Carries a suction pad and a hose fitting, slides in a plated steel sleeve and conducts the vacuum between them. Heights are from the pad's seat, rod extended.

- Sleeve: 10 mm bore from 12.8 to 20 mm; 7 mm bore from 36 to 39 mm. The rod rises 6 mm, then stops on the sleeve's lower end.
- Spring: 7.4 mm inside, 9 mm outside, between 20 and 36 mm, up to 12.6 N.
- Pad: M6 x 1 stud, 5.5 mm long, neck 4.6 x 1.5 mm.
- Fitting, seated at 39 mm: M5 x 0.8 stud, 4 mm long, neck 4 x 1.4 mm.
- Each neck's O-ring, of 1 mm cord, is squeezed 20 %.
- Anti-turn pin: 2.3 mm diameter, radial at 15.9 mm, tip 3.9 mm from the axis.
- Loads: 19 N pull; 5 N sideways, 14.5 mm below the seat.
- A spanner holds it during pad changes.
- 5,000 a year.

Brass cuts freely and runs well on a greased, plated sleeve, so the rod is turned from 12 mm hexagon bar. It is left unplated, so that bare brass runs on the sleeve's nickel: with a plated rod, nickel would run on nickel, which can gall where the grease wears thin. The bare brass tarnishes where it shows, which does no harm. The bar's own flats remain as the spanner grip. They end at 6.8 mm, which meets the sleeve after 6 mm of travel.

The barrel is 9.94 mm and the stem 6.92 mm, for 0.06 and 0.08 mm of play before the sleeve is plated. The step between them, at 20 mm, seats the spring, and the stem guides it.

The two tap drills, 5 and 4.2 mm, meet inside and form the air passage. Counterbores of 6.2 and 5.6 mm leave 0.8 mm round the necks for the 1 mm cords.

The milled groove is 2.5 mm wide, with its floor 3.5 mm from the axis. That clears the pin's tip by 0.4 mm and leaves 1 mm of wall to the passage. It overruns the pin by at least 0.6 mm at both ends. Chamfered edges keep it from scraping the sleeve.

CAD program (CadQuery, mm):

```python
"""Rod, of unplated brass. z = 0 is the face that the pad seats on; the guide groove faces -y."""

import math
import cadquery as cq

mount_z = 33.5  # collar top above the contact face
stroke = 6
edge_break, lead_in, blend_r = 0.2, 0.3, 0.4
sponge_h = 10
rim_h = 1.5
boss_h = 3
pad_stud_d = 6
pad_stud_pitch = 1
pad_stud_h = 5.5
pad_neck_d = 4.6
cord_gap = 0.8
mount_h = 20
collar_h = 6.2
sleeve_bore = 10  # lower guide
lip_bore, lip_h = 7, 3  # upper guide and spring seat
hex_chamfer_angle = 30
spring_fitted = 16
pad_top_z = sponge_h + rim_h + boss_h
sleeve_top_z = mount_z + mount_h
screw_z = mount_z - collar_h / 2
spring_top_z = sleeve_top_z - lip_h
spring_z = spring_top_z - spring_fitted
port_stud_d = 5
port_stud_pitch = 0.8
port_stud_h = 4
port_neck_d = 4
rod_h = sleeve_top_z - pad_top_z
foot_d, foot_h = 11, 1.5
rod_af = 12
rod_hex_top = mount_z - collar_h - stroke - pad_top_z  # meets the collar at full stroke
barrel_d, barrel_top = sleeve_bore - 0.06, spring_z - pad_top_z
stem_d = lip_bore - 0.08
rod_air_d = port_stud_d - port_stud_pitch
pad_gland_d, port_gland_d, gland_h = pad_neck_d + 2 * cord_gap, port_neck_d + 2 * cord_gap, 1.4
pad_tap_h, port_tap_h = pad_stud_h + 1.5 * pad_stud_pitch, port_stud_h + 1.5 * port_stud_pitch
pad_drill_h = 32  # the tap drill of the pad end runs on as the air passage
groove_w, groove_floor_r = 2.5, 3.5  # blind, so that it stays clear of the air passage
groove_edge_r, groove_edge_angle = 4.6, 45  # its edges are chamfered from here outward, so that they don't scrape the sleeve
groove_low, groove_high = rod_hex_top + 2.3, screw_z - pad_top_z + 0.5  # centres of its ends; it overruns the stroke


def hex_corner(af):
    """The radius of a hexagon's corners, and how far its chamfer drops there."""
    r = af / math.sqrt(3)
    return r, (r - af / 2) * math.tan(math.radians(hex_chamfer_angle))


def hexagon(af, low, high):
    """A hexagon, chamfered at both ends, with a flat toward -y."""
    r, drop = hex_corner(af)
    envelope = (
        cq.Workplane("XZ")
        .polyline([(0, low), (af / 2, low), (2 * r - af / 2, low + 2 * drop), (2 * r - af / 2, high - 2 * drop), (af / 2, high), (0, high)])
        .close()
        .revolve(360, (0, 0, 0), (0, 1, 0))
    )
    return cq.Workplane("XY", origin=(0, 0, low)).polygon(6, 2 * r).extrude(high - low).intersect(envelope)


barrel = (
    cq.Workplane("XY", origin=(0, 0, rod_hex_top))
    .circle(barrel_d / 2)
    .extrude(barrel_top - rod_hex_top)
    .faces(">Z")
    .edges()
    .chamfer(lead_in)
)
stem = cq.Workplane("XY", origin=(0, 0, barrel_top)).circle(stem_d / 2).extrude(rod_h - barrel_top)

rod = (
    cq.Workplane("XY")
    .circle(foot_d / 2)
    .extrude(foot_h)
    .union(hexagon(rod_af, foot_h, rod_hex_top))
    .union(barrel)
    .union(stem)
    .edges("%CIRCLE")
    .filter(lambda e: abs(e.radius() - barrel_d / 2) < 1e-4 and abs(e.Center().z - rod_hex_top) < 1e-4)
    .fillet(blend_r)
)

rod = (
    rod.faces("<Z").workplane().hole(rod_air_d)
    .faces("<Z").workplane().hole(pad_stud_d - pad_stud_pitch, pad_drill_h)
    .faces("<Z").workplane().hole(pad_stud_d, pad_tap_h)
    .faces("<Z").workplane().hole(pad_gland_d, gland_h)
    .faces(">Z").workplane().hole(port_stud_d, port_tap_h)
    .faces(">Z").workplane().hole(port_gland_d, gland_h)
)

rod = (
    rod.faces("<Z").edges(cq.selectors.RadiusNthSelector(0)).chamfer(lead_in)
    .faces("<Z").edges(cq.selectors.RadiusNthSelector(-1)).chamfer(edge_break)
    .faces(">Z").edges().chamfer(edge_break)
)

for start, taper in ((groove_floor_r, 0), (groove_edge_r, -groove_edge_angle)):
    groove = (
        cq.Workplane("XZ", origin=(0, -start, (groove_low + groove_high) / 2))
        .slot2D(groove_high - groove_low + groove_w, groove_w, 90)
        .extrude(barrel_d / 2 + edge_break - start, taper=taper)
    )
    rod = rod.cut(groove)

result = rod
```
